An air cylinder tilts a robot's tool. This part ties the cylinder, the posts that it hangs from and the two side plates of the tool's pivot together.

Datum: the pivot axis (y = 0, z = 0), midway between the side plates (x = 0).

- The cylinder is 76 square and stands at z = 84, y = -26. It has a 30 mm pilot, four M8 threads on a 56.5 mm square, and a 20 mm rod that passes down.
- Two posts, 26 × 62, stand at z = 84, centred on x = ±52, y = -9.
- The side plates' inner faces are 138 mm apart; they span y = -36 to 44 and reach up to z = 84.
- A crosshead on the rod rises to z = 68, within x = ±68 and y = -52 to -11.
- The tilted tool passes at y = -78.
- Cylinder thrust: up to 1,870 N, up and down, at every cycle.
- Make 150 a year.

Between crosshead and cylinder there are 16 mm. A 14 mm plate of 6061 leaves 2 mm of air, so no screw head may stand out below. The M8 screws of the cylinder and the M6 screws of the posts all sit in counterbores.

The plate is 138 long, so the side plates clamp straight onto its ends with M6 screws in tapped holes. It runs from y = -64, flush with the cylinder, to y = 44, flush with the side plates.

The thrust enters at the cylinder's screws, 41 mm from each end, and bends the plate with 38 N m. Beside the 30 mm pilot bore 78 mm of width remain, which gives 15 MPa. Thickness is therefore set by the threads in the ends and by the counterbores, not by strength. The bore centres the cylinder and has a lead-in. Milling from plate gives all faces in few clampings.

The part in build123d (millimetres):

```python
"""Fork bridge. Here z = 0 is its underside, 70 above the pivot axis; x and y are the brief's."""

import math
from typing import NamedTuple
from build123d import *

UP = (0, 0, 1)
DOWN = (0, 0, -1)
RIGHT = (1, 0, 0)
BACK = (0, 1, 0)
CUT = Mode.SUBTRACT
PITCH = {3: 0.5, 4: 0.7, 5: 0.8, 6: 1, 8: 1.25, 12: 1.75}
TAP_DRILL = {3: 2.5, 4: 3.3, 5: 4.2, 6: 5, 8: 6.8, 12: 10.2}
CLEARANCE = {3: 3.4, 4: 4.5, 5: 5.5, 6: 6.6, 8: 9, 12: 13.5}
COUNTERBORE = {4: 8, 5: 10, 6: 11, 8: 15}
SUNK_HEAD = 2.24  # ISO 10642: head to thread
CAP, BUTTON, SUNK = "ISO4762", "ISO7380", "ISO10642"
DRILL_POINT = 140
LEAD_IN = 0.5
PIVOT = Vector(1619, -960, 209)
ROD_D = 20
CYLINDER_SIDE = 76
CYLINDER_HOLES = 56.5
CYLINDER_Y = -26
BRIDGE_Z = 70
BRIDGE_T = 14
POST_W = 26
POST_Y = -9
WRIST_W = 130
FORK_GAP = 138
PRONG_T = 12
PRONG_Y = (-36, 44)


def frame(at, z=UP, x=None):
    """A place at a point, with its own z, and x if that matters."""
    return Location(Plane(origin=at, z_dir=z, x_dir=x or (RIGHT if abs(Vector(z).X) < 0.9 else BACK)))


def grid(x, y):
    return [(u * x / 2, v * y / 2) for u in (-1, 1) for v in (-1, 1)]


def points(places, spots, z=0):
    """Spots on each place, z above it."""
    return [(place * Pos(x, y, z)).position for place in places for x, y in spots]


CYLINDER_AT = PIVOT + (0, CYLINDER_Y, BRIDGE_Z + BRIDGE_T)


class Screws(NamedTuple):
    """A set of like screws. grip: from the seat to the thread; way: where the heads look; sink: depth of the counterbore."""
    kind: str
    d: int
    length: int
    grip: float
    way: tuple
    seats: list
    sink: float = 0

    @property
    def name(self):
        return f"{ {CAP: 'Cap', BUTTON: 'Button', SUNK: 'Countersunk'}[self.kind]} screw M{self.d}x{self.length}"

    @property
    def places(self):
        return [frame(seat, self.way) for seat in self.seats]


POST_SCREW_Y = (POST_Y - 21, POST_Y + 21)
POST_FOOT_SCREWS = Screws(CAP, 6, 20, 7, DOWN, [PIVOT + (s * (WRIST_W - POST_W) / 2, y, BRIDGE_Z + 7) for s in (-1, 1) for y in POST_SCREW_Y], BRIDGE_T - 7)
CYLINDER_SCREWS = Screws(CAP, 8, 20, 6, DOWN, points([Pos(CYLINDER_AT)], grid(CYLINDER_HOLES, CYLINDER_HOLES), -6), BRIDGE_T - 6)
PRONG_SCREWS = [Screws(CAP, 6, 20, 5.5, (s, 0, 0), [PIVOT + (s * (FORK_GAP / 2 + 5.5), y, BRIDGE_Z + 6) for y in (-17, 32)], PRONG_T - 5.5) for s in (-1, 1)]


def block(x, y, z, mode=Mode.ADD):
    with Locations((min(x), min(y), min(z))):
        Box(abs(x[1] - x[0]), abs(y[1] - y[0]), abs(z[1] - z[0]), align=Align.MIN, mode=mode)


def both(size):
    return -size / 2, size / 2


def turned(profile, places=(Location(),), mode=Mode.ADD):
    """A profile of (diameter, z), revolved about z at each place."""
    section = Face(Wire.make_polygon([(d / 2, 0, z) for d, z in profile]))
    with Locations(*places):
        add(Solid.revolve(section, 360, Axis.Z), mode=mode)


def point(d):
    return d / 2 / math.tan(math.radians(DRILL_POINT / 2))


def seen(origin, screws):
    place = origin if isinstance(origin, Location) else Pos(origin)
    return [place.inverse() * seat for seat in screws.places]


def clear(origin, *sets):
    """Clearance holes, with their counterbores and countersinks, in the piece whose origin lies there."""
    for screws in sets:
        hole, low, head = CLEARANCE[screws.d], -screws.grip - 0.5, SUNK_HEAD * screws.d
        if screws.kind == SUNK:
            mouth = [(hole, (hole - head) / 2), (head, 0), (0, 0)]
        elif screws.sink:
            mouth = [(hole, 0), (COUNTERBORE[screws.d], 0), (COUNTERBORE[screws.d], screws.sink), (0, screws.sink)]
        else:
            mouth = [(hole, 0.5), (0, 0.5)]
        turned([(0, low), (hole, low), *mouth], seen(origin, screws), CUT)


def thread_depth(screws):
    return math.ceil(screws.length - screws.grip + 1.5 * PITCH[screws.d])


def tap(origin, *sets, through=0):
    """Tapped holes: blind, or through so thick a wall."""
    for screws in sets:
        d, core, top = screws.d, TAP_DRILL[screws.d], -screws.grip
        thread = top - (through + 0.5 if through else thread_depth(screws))
        floor = thread - math.ceil(2 * PITCH[d])
        foot = [(0, thread)] if through else [(core, thread), (core, floor), (0, floor - point(core))]
        turned([(0, top + 0.5), (d, top + 0.5), (d, thread), *foot], seen(origin, screws), CUT)


def seat(place, d, depth):
    """A bore with its lead-in, from a face that looks along the place's z."""
    turned([(0, 0), (d + 2 * LEAD_IN, 0), (d, -LEAD_IN), (d, -depth), (0, -depth)], [place], CUT)


BRIDGE_AT = PIVOT + (0, 0, BRIDGE_Z)

with BuildPart() as bridge:
    block(both(FORK_GAP), (CYLINDER_Y - CYLINDER_SIDE / 2, PRONG_Y[1]), (0, BRIDGE_T))
    fillet(bridge.edges().filter_by(Axis.Z).group_by(Axis.Y)[0], 4)
    seat(frame((0, CYLINDER_Y, BRIDGE_T)), ROD_D + 10, BRIDGE_T)  # the cylinder's pilot
    clear(BRIDGE_AT, POST_FOOT_SCREWS, CYLINDER_SCREWS)
    tap(BRIDGE_AT, *PRONG_SCREWS)

result = bridge.part
```
